A toy robot's hammer must give way when it hits something or is forced. This gear runs loose on a 3 mm steel shaft and passes its torque to a nylon dog, a 10.6 mm disc that slides on a 4.6 mm square of the shaft. Measured from a fixed 4.6 mm thrust collar at the gear's back, the dog's face sits at 3.8 mm. A spring presses it on with 18 N when it has backed off 0.6 mm. The driving pinion has sixteen 20° teeth of module 0.5 with a profile shift of +0.3 module, lies 10.4 mm away and covers the gear's whole width; the ratio is 26:16. The clutch should slip near 50 mN m in both directions, since the stalled motor gives 81. Sliding faces are greased, friction about 0.1. Production is 100,000 a year.

Half of the clutch can be moulded straight onto the gear, so this is one acetal piece: twenty-six teeth, 3.8 mm wide, with four radial ridges on the face toward the dog. The dog has matching grooves.

The ridges run from 3.5 to 5.1 mm in radius. Further in they would meet the corners of the dog's square hole, and further out they would leave its rim. They are 0.6 mm high, with both flanks at 22°, so the clutch slips alike either way.

The flank angle sets the torque. At a mean radius of 4.3 mm, 18.4 × 4.3 × tan(22° + 5.7°) = 41.5 mN m. Friction on the square and the thrust face brings it to about 50. Steeper flanks would come too near the motor's 81.

A 3.2 mm bore lets the gear turn freely on the shaft. The face without ridges is flat, bears on the collar and takes the gate.

The part in build123d (millimetres):

```python
"""Hammer clutch gear."""

import math
from build123d import *

PLAY = 0.2                        # running clearance
LEAD = 0.3                        # lead-in of bores, pins and spigots
PIVOT = 3.0
MODULE, SHIFT, PRESSURE_ANGLE, BACKLASH = 0.5, 0.3, 20, 0.06
WHEEL = 30
LAST_TEETH = {"hammer": (16, 26), "flipper": (10, 32)}
LAST_FORM = {"hammer": (SHIFT, PRESSURE_ANGLE), "flipper": (0.2, 25)}     # the pinion's profile shift, in modules, and pressure angle; the gear has the opposite shift. "flipper" is another robot's gear, not built here
CLUTCH_Y = (1.8, 5.6)
DOG_TEETH, RIDGE_RING, RIDGE_TOP, RIDGE_H, RIDGE_ANGLE = 4, (3.5, 5.1), 0.6, 0.6, 22


def tan(degrees):
    return math.tan(math.radians(degrees))


def turned(section):
    """A half section of (radius, z), revolved."""
    with BuildPart() as part:
        with BuildSketch(Plane.XZ):
            Polygon(*section, align=None)
        revolve(axis=Axis.Z)
    return part.part


def bore(d, z0, z1, mouth=0.0):
    """A bore with a lead-in at z0; mouth carries the lead-in on outward."""
    way, r = math.copysign(1, z1 - z0), d / 2
    start = [(0, z0 - way * mouth), (r + LEAD, z0 - way * mouth)] if mouth else [(0, z0)]
    return turned([*start, (r + LEAD, z0), (r, z0 + way * LEAD), (r, z1), (0, z1)])


def gear_outline(teeth, module=MODULE, shift=0.0, phase=0.0, pressure_angle=PRESSURE_ANGLE):
    """Involute teeth with fully rounded roots; the first stands at the phase angle. A shifted pinion is topped."""
    pitch, angle = module * teeth / 2, math.radians(pressure_angle)
    base, tip = pitch * math.cos(angle), pitch + module * (shift + (0.8 if shift > 0 else 1))
    root, heel = pitch + module * (shift - 1.4), pitch + module * (shift - 1.1)
    thick = module * (math.pi / 2 + 2 * shift * math.tan(angle)) - BACKLASH * module / MODULE
    foot = max(base, heel)

    def flank(r, tooth, side):
        roll = math.acos(min(base / r, 1))
        half = thick / (2 * pitch) + math.tan(angle) - angle - math.tan(roll) + roll
        turn = math.radians(phase + 360 * tooth / teeth) + side * half
        return r * math.cos(turn), r * math.sin(turn)

    edges, radii = [], (foot, (foot + tip) / 2, tip)
    for k in range(teeth):
        edges += [Edge.make_three_point_arc(*(flank(r, k, side) for r in radii)) for side in (-1, 1)]
        edges += [Edge.make_line(flank(tip, k, -1), flank(tip, k, 1)),
                  Edge.make_three_point_arc(flank(heel, k, 1), flank(root, k + 0.5, 0), flank(heel, k + 1, -1))]
        if foot > heel:
            edges += [Edge.make_line(flank(heel, k, side), flank(foot, k, side)) for side in (-1, 1)]
    face = Face(Wire(edges))
    return face if face.normal_at().Z > 0 else -face


def wheel_outline(teeth=WHEEL, shift=SHIFT, pressure_angle=PRESSURE_ANGLE):
    return gear_outline(teeth, shift=-shift, phase=180 / teeth, pressure_angle=pressure_angle)


def clutch_teeth(z):
    """Radial ridges whose flanks lift the dog under overload, against its spring and its friction on the square."""
    top, foot = RIDGE_TOP / 2, RIDGE_TOP / 2 + RIDGE_H / tan(RIDGE_ANGLE)
    with BuildPart() as ridge:
        with BuildSketch(Plane.YZ.offset(RIDGE_RING[0])):
            Polygon((-foot, z), (foot, z), (top, z + RIDGE_H), (-top, z + RIDGE_H), align=None)
        extrude(amount=RIDGE_RING[1] - RIDGE_RING[0])
    return [Rot(0, 0, 360 * k / DOG_TEETH) * ridge.part for k in range(DOG_TEETH)]


kind = "hammer"

width = CLUTCH_Y[1] - CLUTCH_Y[0]
with BuildPart() as gear:
    extrude(wheel_outline(LAST_TEETH[kind][1], *LAST_FORM[kind]), amount=width)
    add(clutch_teeth(width))
    add(bore(PIVOT + PLAY, width, 0), mode=Mode.SUBTRACT)

result = gear.part
```
